- One of a pair that hangs a tablet case on a tilting pivot; this one is on the robot's right.
- Datum: the centre of the case's back. Sideways means towards the robot's right.
- Case: two M4 screws, 50 mm sideways, 50 mm up and 50 mm down. They are driven from inside the case, with no access behind for a nut key.
- Pivot: a level M6 screw, 19 mm behind the case.
- Stalk: 25 mm wide, centred, with a 1.6 mm friction washer of 18 mm diameter on its side. The part is pressed against the washer.
- Stop: a 4 mm pin fixed in the stalk, level with the pivot and 17 mm behind it. It must end the tilt at 17 and 40 degrees back.
- Load: 100 N on the case's edge, 94 mm from the pivot, half of it on this part.
- Visible; 12 a year.

The case wants a flat foot and the washer wants an upright ear, so this is one bend in 3.04 mm 5052 sheet, an alloy that bends without cracking. It is laser-cut and powder-coated.

The ear starts 14.1 mm from the centre, against the washer, and is 44 mm wide. Its 6.2 mm hole takes the pivot. Round that runs an arc-shaped slot, 4.3 mm wide at 17 mm radius, in which the pin allows 23 degrees. At the end of travel the pin takes 50 N x 94 / 17 = 276 N, or 23 MPa in the slot's end.

The foot spreads to 118 mm high so that it reaches both case screws. Pressed-in M4 nuts sit there, as no key gets behind. A 50 N push on the case's middle bends the foot beside the ear with about 25 MPa.

CAD program (FreeCAD, mm):

```python
"""Right tablet bracket."""

import math
import FreeCAD as App
import Part
from FreeCAD import Vector

PLATE_T = 3.04
CLINCH_HOLE = {4: 5.4, 5: 6.4, 6: 8.7}  # self-clinching nuts
SIDES = (1, -1)  # the robot's left, then its right
STALK_W = 25
PIVOT_HOLE = 6.2
TILT = 18
TILT_RANGE = (-1, 22)
BEZEL_T = 11
BACK_T = 9
VESA = 100
TILT_OFF = 39
TILT_PIN = 17
PIN_D = 4
WASHER_T = 1.6
EAR_X, EAR_L, EAR_W, EAR_FOOT = STALK_W / 2 + WASHER_T, 44, 44, 31


def bore(d, z0, z1, x, y):
    return Part.makeCylinder(d / 2, z1 - z0, Vector(x, y, z0))


def rounded(width, height, thickness, radius, corner):
    box = Part.makeBox(width, height, thickness, corner)
    upright = [e for e in box.Edges if e.BoundBox.ZLength > thickness / 2]
    return box.makeFillet(radius, upright)


def folded(points, thickness, radius):
    """The section of a bent sheet whose middle runs through points."""
    start, bend, end = points  # one square bend
    a, b = (start - bend).normalize(), (end - bend).normalize()
    half, outer = thickness / 2, radius + thickness
    centre = bend + (a + b) * (radius + half)
    middle = (a + b) * math.sqrt(0.5)
    edges = [
        Part.LineSegment(start - b * half, centre - b * outer),
        Part.Arc(centre - b * outer, centre - middle * outer, centre - a * outer),
        Part.LineSegment(centre - a * outer, end - a * half),
        Part.LineSegment(end - a * half, end + a * half),
        Part.LineSegment(end + a * half, centre - a * radius),
        Part.Arc(centre - a * radius, centre - middle * radius, centre - b * radius),
        Part.LineSegment(centre - b * radius, start + b * half),
        Part.LineSegment(start + b * half, start - b * half),
    ]
    return Part.Face(Part.Wire([e.toShape() for e in edges]))


def slot_arc(centre, radius, start_angle, end_angle, width):
    """An arc slot across X, its angles measured from straight down towards +Y."""
    a0, a1, r = math.radians(start_angle), math.radians(end_angle), width / 2

    def at(distance, angle):
        return centre + Vector(0, math.sin(angle), -math.cos(angle)) * distance

    def along(angle):
        return Vector(0, math.cos(angle), math.sin(angle))

    mid = (a0 + a1) / 2
    edges = [
        Part.Arc(at(radius + r, a0), at(radius + r, mid), at(radius + r, a1)),
        Part.Arc(at(radius + r, a1), at(radius, a1) + along(a1) * r, at(radius - r, a1)),
        Part.Arc(at(radius - r, a1), at(radius - r, mid), at(radius - r, a0)),
        Part.Arc(at(radius - r, a0), at(radius, a0) - along(a0) * r, at(radius + r, a0)),
    ]
    return Part.Face(Part.Wire([e.toShape() for e in edges]))


CASE_T = BEZEL_T + BACK_T


def make_left_tablet_bracket():
    """Carries the case on the stalk's pivot; a pin in the arc ends the tilt"""
    edge, half, leg = VESA / 2 + 9, PLATE_T / 2, EAR_X + PLATE_T / 2
    y = -EAR_W / 2
    section = folded([Vector(edge, y, -half), Vector(leg, y, -half), Vector(leg, y, -EAR_L)], PLATE_T, PLATE_T)
    ear = section.extrude(Vector(0, EAR_W, 0))
    foot = rounded(EAR_FOOT, 2 * edge, PLATE_T, 6, Vector(edge - EAR_FOOT, -edge, -PLATE_T))
    bracket = ear.fuse(foot).removeSplitter()

    for side in SIDES:
        bracket = bracket.cut(bore(CLINCH_HOLE[4], -PLATE_T, 0, VESA / 2, side * VESA / 2))

    pivot = Vector(EAR_X, 0, CASE_T - TILT_OFF)
    bracket = bracket.cut(Part.makeCylinder(PIVOT_HOLE / 2, PLATE_T, pivot, Vector(1, 0, 0)))
    slot = slot_arc(pivot, TILT_PIN, TILT + TILT_RANGE[0] + 0.5, TILT + TILT_RANGE[1] - 0.5, PIN_D + 0.3)
    return bracket.cut(slot.extrude(Vector(PLATE_T, 0, 0)))


piece = make_left_tablet_bracket()

result = piece.mirror(Vector(0, 0, 0), Vector(1, 0, 0))
Part.show(result)
```
